- Stores the momentum that turns a satellite with its sail open: at least 0.05 N m s at 7,500 rpm, together with the motor's rotor.
- Datum: the wheel's axis, and the inner end of the rotor ring. This ring is 33 mm outside and 27.6 inside, 10 long, 19 g, and lies from 0 to 10.
- The shaft enters with a seat 6.03 mm across, from 17 to 20.
- A fixed tube, 16 mm across, fills the middle up to 16.
- Room: radius 25, but 24.7 on one side from 9 on, where a torque rod stands; a fixed wall at -2; a screw's end at 21.6.
- The centre of mass should lie between the bearings, whose centres are at -6.5 and 12.5.
- Vacuum. It must be non-magnetic enough to sit near torque rods.
- Two a year.

Inertia grows with the fourth power of radius, so I go out to 48 mm across, which leaves 1 mm all round and 0.7 at the torque rod, and put the metal in a rim 21 mm long. In 303 stainless the wheel has 73 kg mm² and the rotor adds 4. At 785 rad/s that stores 0.06 N m s. The same shape in aluminium would reach only 0.023.

The wheel is a cup. A 3 mm web at the far end, bored 6.00, is pressed on the shaft, and the rim reaches back over the motor. This brings the wheel's centre of mass to 10.6, just inside the outer bearing's centre.

The rotor ring is bonded in a 33.04 mm seat against a step, which fixes its place along the axis. Rim stress from spinning is about 3 MPa. All of it is turned, with seat and shaft bore in one setting, then balanced with its shaft and rotor.

CAD program (CadQuery, mm):

```python
"""Flywheel. Balanced to G1 with its shaft and rotor. Its axis is Z, and the inner end of the rotor ring, the brief's 0, is at z = 25."""

import cadquery as cq

LEAD_IN = 0.3
WHEEL_D = 48
WHEEL_Y = 24
WHEEL_L = 21
WHEEL_WEB = 3
ROTOR = (27.6, 33, 10)
STATOR_Y = 25

WEB_Y = WHEEL_Y + WHEEL_L - WHEEL_WEB

out, seat, c, y0, y1 = WHEEL_D / 2, ROTOR[1] / 2 + 0.02, 0.5, WHEEL_Y, WHEEL_Y + WHEEL_L
wheel = (
    cq.Workplane("XZ")
    .polyline([
        (seat + c, y0), (out - c, y0), (out, y0 + c), (out, y1 - c), (out - c, y1), (3, y1),
        (3, WEB_Y + LEAD_IN), (3 + LEAD_IN, WEB_Y), (seat - 1.5, WEB_Y),
        (seat - 1.5, STATOR_Y + ROTOR[2]), (seat, STATOR_Y + ROTOR[2]), (seat, y0 + c),
    ])
    .close()
    .revolve(360, (0, 0, 0), (0, 1, 0))
)

result = wheel
```
